When a breaker's lower cable terminal is screwed shut without a cable, the entry in the floor must close too. Depths are from the front face of the terminal cage's rear wall, in the shut position: the entry runs from there 9.35 mm back and is 11.2 mm wide. From 6.75 mm back, slots for the calibration key widen it to 18.6 mm; the key goes in 8.1 mm to either side of the middle. The wall is 2 mm thick, the cage is 14.4 mm wide inside, with corners of 1.6 mm radius, and its underside moves 1.1 mm above a flat bed in the floor; to open, the cage travels 9.3 mm back. A fixed rib crosses 1.15 mm above the bed, 13.25 mm back. The cable comes up through the entry, in front of the wall, and nobody should have to work the closure by hand. The supply is 180,000 a year.

The cage already moves by the length of the entry, so a plate that rides with it needs no spring or handle. It is a flat moulding in PA6-GF30 V0, 0.9 mm thick, which fits under the cage and the rib.

The plate is 13.4 mm wide and overlaps the 11.2 mm entry by 1.1 mm on each side. The outer ends of the key slots stay open, 2.6 x 2.6 mm each: that leaves the key its way and is far too small for a finger. Shut, it reaches from 0.1 to 14.6 mm, or up to 0.46 mm further back with the play that it needs; the cage's wall stands over the slit that this leaves in front. Open, its front edge stands at 9.4 mm, just clear of the 9.35 mm opening.

A lip behind the cage's wall and two nibs in front of it carry the plate both ways. The nibs' rear faces stand 0.9 mm before the wall, which gives 0.46 mm of play. At 0.45 mm their outer corners would meet the bends of the cage after only 0.01 mm, and a slightly rounder bend would jam the plate. The nibs sit on narrow arms 11.4 mm apart, outside the cable's way.

It closes only as far as the cage does: an empty terminal left open stays open below.

CAD program (build123d, mm):

```python
"""Terminal shutter. Rides under the cage's back wall and shuts the wire entry behind it, all but the outer ends of the key slots when the empty terminal is screwed shut."""

from build123d import *

PLAY = 0.1
CAGE_T = 2
SHUTTER = (13.4, 14.6, 0.9)


def span(u0, v0, u1, v1, mode=Mode.ADD):
    """A rectangle between two corners."""
    Polygon((u0, v0), (u1, v0), (u1, v1), (u0, v1), align=None, mode=mode)


width, length, thickness = SHUTTER
with BuildPart() as shutter:
    with BuildSketch():
        span(-width / 2, PLAY, width / 2, length)
    extrude(amount=thickness)
    with BuildSketch(), GridLocations(width - 1, 1, 2, 1):
        span(-0.5, -2, 0.5, PLAY)
    extrude(amount=thickness)
    with BuildSketch():  # lip behind the wall, nibs before it, clear of the cage's bends
        span(-5, CAGE_T, 5, CAGE_T + 1)
        with GridLocations(width - 1, 1, 2, 1):
            span(-0.5, -2, 0.5, -0.9)
    extrude(amount=thickness + 1.3)

result = shutter.part
```
